- Carries a drone's flight controller, whose motion sensors must be shielded from rotor vibration.
- Rotors hover at 47 to 62 turns a second.
- The controller is a box 35 × 50 × 10 mm with a flat top, 32 g. It hangs under the plate on foam tape.
- Above are four silicone ball dampers on a 42 mm square, centred on the controller. Each has 0.35 N/mm and an M3 thread 4 mm deep that faces down.
- Radio cases begin 35 mm from the centre, toward the tail.
- Inside the body, dry, with cables plugged in all round the box.
- 100 a year.

Vibration is only reduced above 1.4 times the natural frequency, so the suspended parts must ride below 47/1.4 = 34 Hz. The plate has to be stiff and need not be heavy.

It is 1.5 mm 7075 sheet, laser-cut and anodised, 52 mm square with 5 mm corners. It weighs about 8 g. With the controller's 32 g on 4 × 0.35 = 1.4 N/mm, the natural frequency is √(1,400/0.040)/2π = 30 Hz, and cables and screws change it a little.

A window of 22 × 30 mm takes out metal that the tape does not need. Under the controller's rim, lands of 6.5 mm at the sides and 10 mm at the ends remain for it. The four 3.4 mm holes lie just outside the box, so screws go in from below with the controller in place.

The part in CadQuery (millimetres):

```python
"""Controller plate."""

import cadquery as cq

M3_CLEAR = 3.4
SHEET = 1.5
FC_DAMPERS = 42


plate = (
    cq.Workplane("XY")
    .rect(FC_DAMPERS + 10, FC_DAMPERS + 10)
    .extrude(SHEET)
    .edges("|Z")
    .fillet(5)
)

window = cq.Workplane("XY").rect(22, 30).extrude(SHEET).edges("|Z").fillet(5)

holes = (
    cq.Workplane("XY")
    .rarray(FC_DAMPERS, FC_DAMPERS, 2, 2)
    .circle(M3_CLEAR / 2)
    .extrude(SHEET)
)

result = plate.cut(window).cut(holes)
```
